Two of these parts, 80 a year, close the front and rear of a portal's sheet-metal cover. With the bed's top and the cover's middle as datum, the skin is 558 mm wide. Its roof is an arc of 2,790 mm radius with the crown at 450, its shoulders are bent to 3 mm outside radius, and its legs end at −23 on the right and −58 on the left. The skin is 1.52 mm thick and 119 mm deep; the closed cover may be 124 mm.

The legs' inner faces stand at +269.5 and −254.5. Between them a carriage travels the whole way and passes through the front opening up to 403 mm high. The two wires of its home switch cross there too, up to 411.5 mm high. The edge is in view and within reach of hands.

The carriage needs a clear way between the legs, so the part is an arch: a band across the top and a narrow strip down each leg. At 408 mm, 5 mm above the carriage's metal, the opening's edge would lie 3.5 mm below the top of the switch wires and chafe them through. The opening's top is therefore at 417 mm, which clears the wires by 5.5 mm and leaves the band about 20 mm high at its ends. On the right its side is level with the leg's inner face; on the left it lies 1 mm outside that face. That leaves strips about 9.5 and 23.5 mm wide, which hide the legs' edges but for that 1 mm. The upper corners have a 1 mm radius.

The outer edge follows the skin's outside exactly, so the part covers the skin's cut end and the seam can be welded all along it. Two thicknesses of 1.52 mm make the closed cover 122 mm deep. The same 5052-H32 as the skin welds well to it. The piece is flat, so laser cutting gives its whole form, and one blank serves both ends. The cut leaves sharp edges where hands reach, so before welding all edges are deburred and the opening's are broken by about 0.3 mm.

CAD program (OpenSCAD, mm):

```openscad
// Cover cheek.

$fn = 96;

SHEET = 1.52;
BEND_R = SHEET;
FOOT_H = 6;
FRAME_H = 63;
BED_T = 5;
FLOOR = FOOT_H + SHEET;
BED_UNDER = FLOOR + FRAME_H;
BED_TOP = BED_UNDER + BED_T;
UPRIGHT_X = 262;
UPRIGHT_T = 8;
SPACER_L = 15;
COVER_NEAR = UPRIGHT_X + UPRIGHT_T + SHEET;
COVER_FAR = -COVER_NEAR - SPACER_L;
COVER_X = (COVER_NEAR + COVER_FAR) / 2;
COVER_W = COVER_NEAR - COVER_FAR;
CROWN = BED_TOP + 450;
ARCH_R = 2790;
SHOULDER_FLAT = 3;
FASCIA = BED_TOP + 417;  // top of the opening, 5.5 above the carriage's switch wires
NEAR_HEM = BED_TOP - 23;
FAR_HEM = BED_TOP - 58;
SHOULDER_R = BEND_R + SHEET;
ARCH_ANGLE = asin((COVER_W / 2 - SHOULDER_R) / norm([ARCH_R - SHOULDER_R, SHOULDER_FLAT]))
    - atan2(SHOULDER_FLAT, ARCH_R - SHOULDER_R);
SHOULDER_Z = CROWN - BED_TOP - ARCH_R + (ARCH_R - SHOULDER_R) * cos(ARCH_ANGLE) - SHOULDER_FLAT * sin(ARCH_ANGLE);

function arc(centre, r, from, to, steps) =
    [for (i = [0:steps]) let (a = from + (to - from) * i / steps) centre + r * [cos(a), sin(a)]];

// The cover seen from the front.
module cover_outline() {
    half = COVER_W / 2;
    side = concat(
        [[half, FAR_HEM - BED_TOP]],
        arc([half - SHOULDER_R, SHOULDER_Z], SHOULDER_R, 0, 90 - ARCH_ANGLE, 24)
    );
    arch = arc([0, CROWN - BED_TOP - ARCH_R], ARCH_R, 90 - ARCH_ANGLE, 90 + ARCH_ANGLE, 96);
    difference() {
        polygon(concat(
            side,
            arch,
            [for (i = [len(side) - 1:-1:0]) [-side[i][0], side[i][1]]]
        ));
        translate([0, NEAR_HEM - BED_TOP - FRAME_H])
            square([COVER_W, FRAME_H]);
    }
}

module opening() {
    width = 2 * UPRIGHT_X + 1;
    translate([-COVER_X - 0.5 - width / 2, -FASCIA - BED_TOP])
        offset(r = 1) offset(delta = -1)
            square([width, 2 * FASCIA]);
}

// before welding, all edges are deburred and the opening's broken by 0.3
linear_extrude(height = SHEET)
    difference() {
        cover_outline();
        opening();
    }
```
